Children load a toy robot through a 38.5 mm hole in the top of its domed head, and this lid closes it. From the hole's axis and the crown's highest point, the 2 × 20 mm hinge pin lies 35.5 mm back and 10.5 mm down, held in two lugs 13.6 mm apart. A rubber ring of 1.5 mm cord goes on the pin at each side as a brake and needs squeezing to 1.2 mm. A loose plug in the hole rises to 1.5 mm below the crown and must not escape while the lid is shut. The lid opens 90°, must stop there, and then bears a twist of 0.34 N m; shut, it may be pressed with 110 N. With the lid shut, the whole toy may rise about 2 mm above the crown, to a height of 305 mm. Yearly number: 100,000.

A child will lean on this lid both open and shut, so I choose moulded polycarbonate, which is tough in thin sections.

- The plate is about 2 mm thick and 59 mm wide. Its underside copies the crown 0.1 to 0.2 mm above it, so a press on the shut lid goes into the head and not into the hinge. It also leaves the plug less than 2 mm to rise.
- A small tab at the front gives a finger its hold.
- The knuckle is 11.2 mm wide. That leaves 1.2 mm at each lug, which squeezes the brake rings.
- A heel on the knuckle, 3.6 mm from the pin, meets the head at 90°. The twist puts 0.34 / 0.0036 = 94 N on it, and its section of 10.6 × 1.8 mm bends with about 18 MPa.
- The pin's hole is 2.2 mm, drawn by a single slide.

The model, in FreeCAD:

```python
"""Crown lid, drawn shut. The origin lies on the hole's axis, 49 below the crown's highest point; z is up and +y is back."""

import math
import FreeCAD as App
import Part
from FreeCAD import Vector

PLAY = 0.2
DRAFT = 0.7
SKIN_DRAFT = 1.2
FAR = 80  # reach of a cutter that runs out of the piece
GEAR_PIN_D = 2
HEAD_SIDE = ((0, -44.7, 48, 49.5, 46, 2.7, 2.25), (14, -44, 47.3, 48.3, 45, 2.7, 2.25), (28, -41.5, 44.5, 44.7, 42, 2.55, 2.2), (39, -37.3, 39, 39, 37.5, 2.35, 2.15),
             (46, -33, 33.3, 33.5, 33, 2.15, 2.05), (49.5, -30.3, 30.3, 30.3, 30.3, 2, 2))
HEAD = (*((-r[0], *r[1:]) for r in HEAD_SIDE[:0:-1]), *HEAD_SIDE)
BROW_PROUD = 1
LID = ((0, -27.5), (10, -26), (18.5, -21), (25, -12), (28.5, 0), (29.5, 12), (28, 22), (21, 27.5), (10, 30), (0, 30.3))
LID_TAB_SIZE = (4.5, 2.5)
LID_THICK = 2
LID_STRAP, LID_HEEL = ((21, 46.3), (30.5, 42)), (3.6, 14)  # its middle line; length and angle of the stop
HINGE_Y = 35.5
HINGE_Z = 38.5
HINGE_R = 2.5
HINGE_X = (6.8, 10.4)
HINGE_PIN = 20
HINGE_GAP = 1.2


def slope(angle):
    return math.tan(math.radians(angle))


def polar(radius, angle, centre=(0, 0)):
    return centre[0] + radius * math.cos(math.radians(angle)), centre[1] + radius * math.sin(math.radians(angle))


def loop(turns):
    """A closed wire of arcs, each given by three points, and the lines between them."""
    edges = []
    for turn, following in zip(turns, turns[1:] + turns[:1]):
        edges += [Part.Arc(*turn).toShape(), Part.LineSegment(turn[-1], following[0]).toShape()]
    return Part.Wire(edges)


def oblong(x0, x1, y0, y1, radius, z):
    """The outline of a rectangle with rounded corners."""
    r = radius
    corners = (((x0 + r, y0 + r), 180), ((x1 - r, y0 + r), 270), ((x1 - r, y1 - r), 0), ((x0 + r, y1 - r), 90))
    return loop([[Vector(*polar(r, start + turn, centre), z) for turn in (0, 45, 90)] for centre, start in corners])


def stadium(p, q, radius, x):
    """The outline of a slot with its centres at p and q, given as (y, z)."""
    way = math.degrees(math.atan2(q[1] - p[1], q[0] - p[0]))
    return loop([[Vector(x, *polar(radius, way + turn, end)) for turn in turns] for end, turns in ((q, (-90, 0, 90)), (p, (90, 180, 270)))])


def slot(p, q, radius, half_width):
    """A slot-shaped bar along x, centred on x = 0."""
    return Part.Face(stadium(p, q, radius, -half_width)).extrude(Vector(2 * half_width, 0, 0))


def symmetric(half):
    return (*half, *((-p[0], *p[1:]) for p in half[::-1] if p[0]))


def lid_outline(z, grow=0.0):
    """The lid's closed curve, set out by grow."""
    spots = [Vector(p[0], p[1], 0) for p in symmetric(LID)]
    ways = [(q - p).normalize() for p, q in zip(spots, spots[1:] + spots[:1])]
    normals = [Vector(w.y, -w.x, 0) for w in ways]
    spots = [p + (m + n) * (grow / (1 + m.dot(n))) for p, m, n in zip(spots, normals[-1:] + normals, normals)]
    curve = Part.BSplineCurve()
    curve.interpolate(Points=[Vector(p.x, p.y, z) for p in spots], PeriodicFlag=True)
    return Part.Wire([curve.toShape()])


def spline(points, start, end):
    """A cubic spline through the points at parameters 0, 1, 2 and so on, with these tangents at its ends."""
    factors, rests = [0.0], [start]
    for a, b in zip(points, points[2:]):
        factor = 1 / (4 - factors[-1])
        rests.append(((b - a) * 3 - rests[-1]) * factor)
        factors.append(factor)
    tangents = [end]
    for factor, rest in zip(factors[:0:-1], rests[:0:-1]):
        tangents.append(rest - tangents[-1] * factor)
    tangents = tangents[::-1]
    inner = [p * 2 - q + (u * 2 + v) * (1 / 3) for p, q, u, v in zip(points[1:], points[2:], tangents, tangents[1:])]
    poles = [points[0], points[0] + start * (1 / 3), *inner, points[-1] - end * (1 / 3), points[-1]]
    count = len(points)
    curve = Part.BSplineCurve()
    curve.buildFromPolesMultsKnots(poles, [4] + [1] * (count - 2) + [4], [float(k) for k in range(count)], False, 3)
    return curve.toShape()


def bisect(keys, key):
    """How many of the sorted keys are not above key."""
    return sum(k <= key for k in keys)


def running(steps):
    """The running total of the steps, from 0."""
    totals = [0]
    for step in steps:
        totals.append(totals[-1] + step)
    return totals


def between(keys, values, key):
    i = min(max(bisect(keys, key), 1), len(keys) - 1)
    t = (key - keys[i - 1]) / (keys[i] - keys[i - 1])
    return [a + (b - a) * t for a, b in zip(values[i - 1], values[i])]


def spaced(points, count, size=2):
    run = running(math.dist(a[:size], b[:size]) for a, b in zip(points, points[1:]))
    return [between(run, points, run[-1] * k / count) for k in range(count + 1)]


def faired(rows, count=240, blend=8):
    """Many rows on fair curves through the given ones, which never overshoot them."""
    steps = [math.hypot(b[0] - a[0], max(abs(v - u) for u, v in zip(a[1:5], b[1:5]))) for a, b in zip(rows, rows[1:])]
    rates = [[(v - u) / h for u, v in zip(a, b)] for a, b, h in zip(rows, rows[1:], steps)]
    slopes = [rates[0], *([2 * p * q / (p + q) if p * q > 0 else 0 for p, q in zip(a, b)] for a, b in zip(rates, rates[1:])), rates[-1]]
    starts, out = running(steps), []
    for i in range(count + 1):
        k = min(bisect(starts, starts[-1] * i / count), len(steps)) - 1
        h, t = steps[k], (starts[-1] * i / count - starts[k]) / steps[k]
        out.append([(1 + 2 * t) * (1 - t) ** 2 * a + t * (1 - t) ** 2 * h * p + t * t * (3 - 2 * t) * b + t * t * (t - 1) * h * q for a, b, p, q in zip(rows[k], rows[k + 1], slopes[k], slopes[k + 1])])
    for _ in range(3):
        past = lambda end, near: [[2 * a - b for a, b in zip(end, row)] for row in near]
        longer = past(out[0], out[blend:0:-1]) + out + past(out[-1], out[-2 : -2 - blend : -1])
        out = [[sum(column) / len(column) for column in zip(*longer[i : i + 2 * blend + 1])] for i in range(count + 1)]
    return out


def grown(rows, grow, count):
    """Evenly spaced rows of the body that lies grow outside the given one."""
    fine, lines = faired(rows), []
    for column, way in ((1, -1), (2, 1), (3, 1), (4, 1)):
        line = []
        for a, row, b in zip([fine[0], *fine], fine, [*fine[1:], fine[-1]]):
            run, rise = b[0] - a[0], b[column] - a[column]
            moved = (row[0] - way * grow * rise / math.hypot(run, rise), row[column] + way * grow * run / math.hypot(run, rise))
            line += [moved] if not line or moved[0] > line[-1][0] + 1e-4 else []
        lines.append(([p[0] for p in line], [p[1:] for p in line]))
    along = [row[0] for row in fine]
    first, last = along[0] - grow, along[-1] + grow
    places = [first + (last - first) * (s - along[0]) / (along[-1] - along[0]) for s in along]
    return spaced([[s, *(between(*line, s)[0] for line in lines), *row[5:]] for s, row in zip(places, fine)], count, 5)


def arch(n, m, count=60):
    """Half a superellipse from (-1, 0) to (1, 0), of fullness n and then m."""
    turns = [math.pi / 4 * (1 - math.cos(math.pi * k / count)) for k in range(count + 1)]
    quarter = lambda power: [(abs(math.cos(t)) ** (2 / power), math.sin(t) ** (2 / power)) for t in turns]
    return [(-u, v) for u, v in quarter(n)[:-1]] + quarter(m)[::-1]


def half_body(rows, axes, side, grow=0.0, count=22):
    """One half of a shell's outer body, or of what lies grow outside it, with draft. axes: along the rows, across them, the pull. A skirt runs on past the parting."""
    sink, skirt, steps = 0.5, 25, 14
    first, last = rows[0][0], rows[-1][0]

    def place(s, a, b):
        lean = slope(SKIN_DRAFT) * b * (first + last - 2 * s) / (last - first)
        spot = dict(zip(axes, (s + lean, a, side * b)))
        return Vector(spot["X"], spot["Y"], spot["Z"])

    wires = []
    for s, a0, a1, minus, plus, *n in grown(rows, grow, count):
        mid, half, high = (a0 + a1) / 2, (a1 - a0) / 2, (plus if side > 0 else minus) + sink
        lean = slope(SKIN_DRAFT) * high
        spots = spaced([(mid + (half - lean * v) * u, high * v - sink) for u, v in arch(n[0], n[-1])], steps)
        step = sum(map(math.dist, spots, spots[1:])) / steps
        ways = [(place(s, mid + 2 * lean, way * high) - place(s, mid, 0)).normalize() * step for way in (1, -1)]
        ends = [place(s, *p) for p in (spots[-1], (a1, -skirt), (a0, -skirt), spots[0])]
        lines = [Part.LineSegment(p, q).toShape() for p, q in zip(ends, ends[1:])]
        wires.append(Part.Wire([spline([place(s, *p) for p in spots], *ways), *lines]))
    return Part.makeLoft(wires, True, False, False, 8)


def head_body(side, grow=0.0):
    return half_body(HEAD, "XZY", side, grow)


def hinge_hole(diameter):
    return Part.makeCylinder(diameter / 2, HINGE_PIN + 1.5, Vector(-HINGE_PIN / 2 - 0.5, HINGE_Y, HINGE_Z), Vector(1, 0, 0))


def crown_body(grow):
    """The top of the head as one surface."""
    return half_body(tuple((x, -front, rear, top, top, n) for x, _, top, front, rear, _, n in HEAD), "XYZ", 1, grow)


def under_lid(side, grow=0.0):
    half_space = Part.makeBox(2 * FAR, FAR, 2 * FAR, Vector(-FAR, 0 if side > 0 else -FAR, -FAR))
    return head_body(side, BROW_PROUD + 0.15 + 0.05 * side + grow).common(half_space)


def lid_outside():
    (wide, long), knuckle, front = LID_TAB_SIZE, HINGE_X[0] - HINGE_GAP + 0.1, LID[0][1]
    top, bottom = FAR * 0.7, 30
    spread = (top - bottom) * slope(DRAFT)
    plan = Part.makeLoft([lid_outline(top), lid_outline(bottom, spread)], True, True)
    tab = [oblong(-wide - grow, wide + grow, front - long - grow, front + 5 + grow, long + grow, z) for z, grow in ((top, -0.2), (bottom, spread - 0.2))]
    plan = plan.fuse(Part.makeLoft(tab, True, True))
    notch = HINGE_X[1] + 0.5 - knuckle
    for x in (knuckle, -knuckle - notch):
        plan = plan.cut(Part.makeBox(notch, FAR - HINGE_Y + 8.5, FAR - bottom, Vector(x, HINGE_Y - 8.5, bottom)))
    part = crown_body(BROW_PROUD + 0.2 + LID_THICK).common(plan)
    # Knuckle, and the heel that stops the open lid
    hinge = (HINGE_Y, HINGE_Z)
    part = part.fuse(Part.makeCylinder(HINGE_R, 2 * (knuckle - 0.1), Vector(-knuckle + 0.1, *hinge), Vector(1, 0, 0)))
    for k, ends in enumerate((LID_STRAP, (LID_STRAP[1], hinge))):
        part = part.fuse(slot(*ends, 1.9 - 0.1 * k, knuckle - 0.2 - 0.1 * k))
    return part.fuse(slot(hinge, polar(*LID_HEEL, hinge), 0.9, knuckle - 0.4))


part = lid_outside()
part = part.cut(under_lid(-1))
part = part.cut(under_lid(1))
part = part.cut(hinge_hole(GEAR_PIN_D + PLAY))

result = part.removeSplitter()
Part.show(result)
```
